This part joins an X-ray tube and its collimator to the C that carries them, and sets both on the central ray. The datum is that ray, at the top of the two cradle sides; x runs along the cradle, y across.

- Cradle sides: 20 mm thick, centred at y = ±100. M8 threads at x = -105, 10 and 130; an 8 mm dowel in each at x = 70.
- Tube, 62 kg, hangs below: M8 threads at (±55, ±45).
- Collimator, 30 kg, stands on top: flange 10 mm thick with M8 clearance holes at (±150, ±60). Its flat base, 250 x 220 mm, covers most of the top face.
- Both units have a spigot 79.96 mm in diameter and 5 mm long on the ray.
- The assembly turns into every attitude, and the ray must stay within tenths of a millimetre.
- 100 a year.

Accuracy decides this part, not strength. One 80 mm bore takes both spigots, so tube and collimator can't be out of line with each other by more than their play. I bore it in the same set-up as the two dowel holes at (70, ±100), which tie it to the cradle. The blank is laser-cut from 6061-T6, 340 x 220 mm.

The thickness of 15 mm follows from three things. The spigots need 5 mm each. The collimator's M8 screws thread into the plate, and 15 mm suits them in aluminium. The other screw heads lie wholly or partly under the collimator, so they sit in counterbores 8.5 mm deep, with 6.5 mm left beneath.

Bending is slight. Upright, the units put (304 x 55 + 147 x 40) N mm on the middle, where 260 mm of width remains: 22,600/(260 x 15²/6) = 2.3 MPa.

The part in build123d (millimetres):

```python
"""Tube plate."""

from collections import namedtuple
from build123d import *

UP = (0, 0, 1)
DOWN = (0, 0, -1)
SIDES = (-1, 1)


def square(width, height=None, at=(0, 0)):
    return [(at[0] + i * width / 2, at[1] + j * (height or width) / 2) for i in SIDES for j in SIDES]


def at_z(z, spots):
    return [(x, y, z) for x, y in spots]


Thread = namedtuple("Thread", "pitch clear head sink")
M = {2: Thread(0.4, 2.4, 3.8, 4.5), 3: Thread(0.5, 3.4, 5.5, 6.5), 4: Thread(0.7, 4.5, 7, 8), 5: Thread(0.8, 5.5, 8.5, 10),
     6: Thread(1, 6.6, 10, 11), 8: Thread(1.25, 9, 13, 15), 10: Thread(1.5, 11, 16, 18), 12: Thread(1.75, 13.5, 18, 20)}
SHORT_DOWEL = (8, 20)
PLATE = 20  # thickness of the cradle sides
C_HALF = 110
TUBE_SCREWS = square(110, 90)
CRADLE_Y = C_HALF - PLATE / 2
CRADLE_SCREWS = [(x, side * CRADLE_Y) for x in (-105, 10, 130) for side in SIDES]
PLATE_DOWEL_X = 70
TUBE_PLATE = (340, 2 * C_HALF, 15)
BEAM_WINDOW = 80
COLLIMATOR_SCREWS = square(300, 120)
BELOW = (Align.CENTER, Align.CENTER, Align.MAX)


def facing(point, out, across=None):
    return Location(Plane(point, x_dir=across, z_dir=out))


def outline(*corners):
    """A face through corners (x, y, corner radius, radius of the arc on to the next corner); the radii may be left off."""
    with BuildSketch(mode=Mode.PRIVATE) as sketch:
        with BuildLine():
            for a, b in zip(corners, corners[1:] + corners[:1]):
                if len(a) > 3:
                    RadiusArc(a[:2], b[:2], a[3])
                else:
                    Line(a[:2], b[:2])
        make_face()
        for corner in corners:
            if len(corner) > 2 and corner[2]:
                fillet(sketch.vertices().sort_by_distance((*corner[:2], 0))[0], corner[2])
    return sketch.face()


def panel(x0, x1, y0, y1, radius=0):
    return outline((x0, y0, radius), (x1, y0, radius), (x1, y1, radius), (x0, y1, radius))


def centred(width, height, radius=0, at=(0, 0)):
    return panel(at[0] - width / 2, at[0] + width / 2, at[1] - height / 2, at[1] + height / 2, radius)


def holes(points, out, diameter, depth):
    with Locations(*[facing(point, out) for point in points]):
        Cylinder(diameter / 2, depth, align=BELOW, mode=Mode.SUBTRACT)


def clear_holes(points, out, size, depth, sunk=0):
    holes(points, out, M[size].clear, depth)
    if sunk:
        holes(points, out, M[size].sink, sunk)


def plate_dowels(z):
    return [(PLATE_DOWEL_X, side * CRADLE_Y, z) for side in SIDES]


thickness = TUBE_PLATE[2]
with BuildPart() as plate:
    extrude(centred(*TUBE_PLATE[:2], 20), thickness)
    holes([(0, 0, 0)], DOWN, BEAM_WINDOW, thickness)
    holes(plate_dowels(0), DOWN, SHORT_DOWEL[0], thickness)
    clear_holes(at_z(thickness, CRADLE_SCREWS + TUBE_SCREWS), UP, 8, thickness, 8.5)
    holes(at_z(0, COLLIMATOR_SCREWS), DOWN, 8, thickness)

result = plate.part
```
